A tabletop toy conveyor stands on an L-shaped base. This part is the foot of the L and carries the gearmotor's pedestal.

- Datum: the middle of the part, x along the conveyor, y across.
- The other base plate, 37.5 mm wide and 2.5 mm thick, butts against the edge at x = -30, from y = 0 to 37.5.
- Joining strips, 0.5 mm thick, are screwed on from below at (-22.5, 2.5) and (-22.5, 35). Each reaches x = -14.5 and is 9 mm wide. A third is screwed on at (-7.5, ±2.5) and (12.5, ±2.5).
- Pedestal screws enter from above at (2.5, -21.25) and (-2.5, 3.75).
- All screws are 2 mm tapping screws of 0.6 mm pitch; heads below are 1.4 mm high and must clear the table.
- Other kit pieces fix on a 5 mm grid.
- It carries about 1 N, indoors.
- 50,000 a year.

The screws decide the thickness. At 2.5 mm, a 0.6 mm pitch gets four turns in a plain 1.6 mm hole, so no nuts or bosses are needed. I mould the plate in ABS, 60 by 75 mm, parted at its underside with 1 degree of draft.

Holes stand in columns 5 mm apart, in rows 5 or 3.75 mm apart. The pedestal screw at y = 3.75 falls between two rows, so a pair of holes moves there from y = 2.5. Eight windows remove about a quarter of the area, where no listed screw needs material. Each of the four small ones is centred on the two grid holes that it replaces, at y = ±11.25 or ±26.25, which leaves 1.2 mm of wall to the holes on both sides. A 2 mm screw wants about that much: with the windows only 0.65 mm nearer the plate's middle, eight of the grid holes would have 0.55 mm beside them, which the screw can split.

Strip and screw head together hang 1.9 mm below the plate. Moulded pips 2.2 mm high leave 0.3 mm to the table. There are three, because a joining strip covers the fourth corner; there the other plate carries this one through the strip.

The model, in CadQuery:

```python
"""Cross plate."""

import cadquery as cq

DRAFT = 1
PILOT_D = 1.6
PAN_H = 1.4
GRID = 5
STRIP_T = 0.5
PLATE_T, PLATE_R, PLATE_EDGE = 2.5, 1, 0.3
BASE_Z = PAN_H + STRIP_T + 0.3  # the plates stand on moulded pips, with all screws clear of the table
PIP_D = 2.4
CROSS_PIP_X = 25
CROSS_PIP_Y = 33.6
LONG_W = 37.5
CROSS_L, CROSS_W, CROSS_COLUMNS = 60, 75, 12
CROSS_Y = (LONG_W - CROSS_W) / 2
CROSS_ROWS = (2.5, 6.25, 11.25, 16.25, 21.25, 26.25, 31.25, 35)
WINDOW_L, WINDOW_W, WINDOW_X, WINDOW_YS = 30, 8, -10, (9.7, 28.2)
PORT_L, PORT_W, PORT_X, PORT_YS = 10, 6, 20, (11.25, 26.25)  # each centred on the two holes it replaces, with 1.2 of wall to the next rows
BRACKET_SPAN = 5 * GRID
PEDESTAL_Y = CROSS_Y - CROSS_ROWS[4] + BRACKET_SPAN / 2
SIDES = (-1, 1)


def rounded_rect(length, width, radius):
    return cq.Sketch().rect(length, width).vertices().fillet(radius)


def pips(spots):
    """The feet under a base plate."""
    return (
        cq.Workplane("XY")
        .pushPoints(spots)
        .circle(PIP_D / 2)
        .extrude(-BASE_Z, taper=3 * DRAFT)
        .faces("<Z")
        .edges()
        .fillet(PLATE_EDGE)
    )


windows = [(WINDOW_X, side * y, WINDOW_L, WINDOW_W) for y in WINDOW_YS for side in SIDES]
windows += [(PORT_X, side * y, PORT_L, PORT_W) for y in PORT_YS for side in SIDES]
grid = [((k - (CROSS_COLUMNS - 1) / 2) * GRID, side * y) for k in range(CROSS_COLUMNS) for y in CROSS_ROWS for side in SIDES]
holes = [(x, y) for x, y in grid if not any(abs(x - u) < l / 2 and abs(y - v) < w / 2 for u, v, l, w in windows)]
# The two holes under the pedestal's far foot stand at the bracket's span
far_foot = PEDESTAL_Y + BRACKET_SPAN / 2 - CROSS_Y
holes = [(x, far_foot if abs(x) < GRID and y == CROSS_ROWS[0] else y) for x, y in holes]

plate = (
    cq.Workplane("XY")
    .placeSketch(rounded_rect(CROSS_L, CROSS_W, PLATE_R))
    .extrude(PLATE_T, taper=DRAFT)
    .faces(">Z")
    .edges()
    .fillet(2 * PLATE_EDGE)
)
# The windows widen upwards with the draft
for x, y, length, width in windows:
    plate = plate.cut(
        cq.Workplane("XY", origin=(x, y, 0))
        .placeSketch(rounded_rect(length, width, 2 * PLATE_EDGE))
        .extrude(PLATE_T, taper=-DRAFT)
    )
plate = plate.cut(cq.Workplane("XY").pushPoints(holes).circle(PILOT_D / 2).extrude(PLATE_T))
# A joining strip lies under the fourth corner, so no pip stands there
plate = plate.union(pips([(-CROSS_PIP_X, -CROSS_PIP_Y), (CROSS_PIP_X, -CROSS_PIP_Y), (CROSS_PIP_X, CROSS_PIP_Y)]))

result = plate
```
